- Moves the air in a robot vacuum: at least 1,500 Pa with the inlet closed, at 16,500 rpm, clockwise from above.
- Datum: fan axis, on the floor of the fan's housing; z up, in mm.
- Housing: a round chamber of radius 36.6, its centre 3.9 off the axis. Lid at z 10.5, with an inlet 26 across.
- Shaft: 3 across, knurled, rising through the floor to z 7.3. Torque 0.007 N m, at most 0.015.
- Shroud: an ABS ring, 26 inside and 1.2 thick (1.8 round its inlet), is welded on top at z 8.3. Its skirt, 59.6 inside and 61.4 outside, hangs 0.6 lower and centres on this part.
- Filtered air, room temperature to 50 °C.
- 100,000 a year; it must run quietly, so balance counts.

Pressure comes from tip speed. A radius of 30 mm at 16,500 rpm gives 52 m/s, and 1.2 × 52² is 3.2 kPa. About half of it should arrive as pressure, which just covers the 1,500 Pa and has to be tested. The housing leaves 2.7 mm round the disc at its closest point, and 2.0 mm round the shroud's skirt.

Nine blades lean back against the rotation, from a radius of 12 mm to 29.7. They stand 5.8 mm high on a disc 1.5 mm thick, and their tops carry the shroud. They are 1.1 to 1.4 mm thick at the foot, with 1.2° of draft, so the mould opens straight along the axis. Flat faces weld poorly by ultrasound, so each top has a ridge along it, 0.3 mm high and 0.4 mm wide at its foot, that melts into the joint. It runs from a radius of 14 mm to 29, so that all of it lies under the shroud and none stands in the inlet.

The rim's speed stresses the bore with about 0.84 × 1050 × 52² = 2.4 MPa before the blades' and the shroud's share, little for ABS. The bore is 2.97 mm on a 3 mm shaft, with a straight land of 2 mm, and is pressed on. A bore of 2.94 mm would be too tight: it would stretch by 0.06 / 3 = 2%, which is about 0.02 × 2300 / 1.36 = 34 MPa, close to the yield of ABS, and the shaft would never let go, so the hub might crack. At 2.97 mm it is 1% and 17 MPa, which fades as the ABS creeps. With a third of that left and a friction of 0.2, the land holds 5.7 × 0.2 × 19 × 1.5 = 32 N mm at room temperature, twice the highest torque. At 50 °C that fails: the ABS grows about 0.24% more than the steel, which takes away 0.0024 × 2300 / 1.36 = 4.1 MPa and leaves 9 N mm, and at full speed the stretch of the spinning disc takes the rest. So a drop of epoxy in the bore also locks the hub to the knurl. Even over an area no larger than the land's, the highest torque asks only 15 / (19 × 1.5) = 0.5 MPa of it, and epoxy on ABS bears several. The gate sits on the hub, close to the axis, where its remnant hardly disturbs the balance. The shroud can disturb it far more. Draft brings the blades' tips in to a radius of 29.6 mm inside a skirt of 29.8, so the shroud's 3.2 g, centred by the skirt alone, can sit 0.2 mm off the axis. That is 0.64 g mm, or 1.9 N at full speed, where balance grade G 6.3, usual for fans, allows the 25 g that turn about 0.09 g mm. So the welding fixture centres the shroud on the bore, and the fan is balanced to 0.09 g mm on its shaft, by trimming the shroud's rim.

The part in build123d (millimetres):

```python
"""Impeller. Here z starts 40 mm below the brief's datum: the housing's floor lies at z 40."""

from math import cos, radians, sin
from build123d import *

DRAFT = 0.6
LAND = 2  # how far a moulded seat or journal runs without draft
IMPELLER_R = 30
EYE_R = 13
BLADES = 9
IMPELLER_Z, SHROUD_Z = 41, 48.3


def polar(radius, angle, about=(0, 0)):
    return about[0] + radius * cos(radians(angle)), about[1] + radius * sin(radians(angle))


def cut(*shapes):
    add(list(shapes), mode=Mode.SUBTRACT)


def prism(sketch, z0, z1, angle=DRAFT):
    """The outline at z0, drawn in by the draft angle on its way to z1."""
    way = 1 if z1 > z0 else -1
    with BuildPart() as body:
        extrude(sketch.moved(Pos(0, 0, z0)), abs(z1 - z0), dir=(0, 0, way))
        if angle:
            draft([f for f in body.faces() if abs(f.normal_at().Z) < 0.01], Plane((0, 0, z0), z_dir=(0, 0, way)), angle)
    return body.part


def pegs(points, d, z0, z1, angle=DRAFT):
    """Round posts or core pins, d across at z0."""
    with BuildSketch() as outline:
        Circle(d / 2)
    one = prism(outline.sketch, z0, z1, angle)
    return [one.moved(Pos(*p)) for p in points]


def peg(d, z0, z1, at=(0, 0), angle=DRAFT):
    return pegs([at], d, z0, z1, angle)[0]


def seat(d, bottom, mouth, at=(0, 0), flare=DRAFT):
    """A bore that grips: a straight land at its bottom, and draft from there to its mouth."""
    land = bottom + (LAND if mouth > bottom else -LAND)
    return peg(d, bottom, land, at, 0) + peg(d, land, mouth, at, -flare)


def rod(d, z0, z1, at=(0, 0)):
    return peg(d, z0, z1, at, 0)


back = IMPELLER_Z + 1.5
with BuildSketch() as blade:
    with BuildLine():
        ThreePointArc(polar(EYE_R - 1, 0), polar(21, 24), polar(IMPELLER_R - 0.3, 44))
        Line(polar(IMPELLER_R - 0.3, 44), polar(IMPELLER_R - 0.3, 47.5))
        ThreePointArc(polar(IMPELLER_R - 0.3, 47.5), polar(21, 29), polar(EYE_R - 1, 7.5))
        Line(polar(EYE_R - 1, 7.5), polar(EYE_R - 1, 0))
    make_face()
with BuildPart() as ridge:
    # Melts as the shroud is welded on: 0.3 high and 0.4 wide where it leaves the blade's top, and sunk 0.15 into it
    with BuildLine():
        path = ThreePointArc(*[(*polar(r, a), SHROUD_Z) for r, a in ((EYE_R + 1, 9.7), (21, 26.5), (IMPELLER_R - 1, 44.1))])
    with BuildSketch(Plane(path @ 0, x_dir=(0, 0, 1), z_dir=path % 0)):
        Polygon((-0.15, -0.3), (0.3, 0), (-0.15, 0.3), align=None)
    sweep()
with BuildPart() as impeller:
    add([rod(2 * IMPELLER_R, IMPELLER_Z, back), peg(7, IMPELLER_Z, SHROUD_Z - 1, angle=4)])
    with PolarLocations(0, BLADES):
        add(prism(blade.sketch, back, SHROUD_Z, 1.2))
        add(ridge.part)
    cut(seat(2.97, IMPELLER_Z, SHROUD_Z))  # pressed on the 3 mm shaft, and locked to its knurl with epoxy

result = impeller.part
```
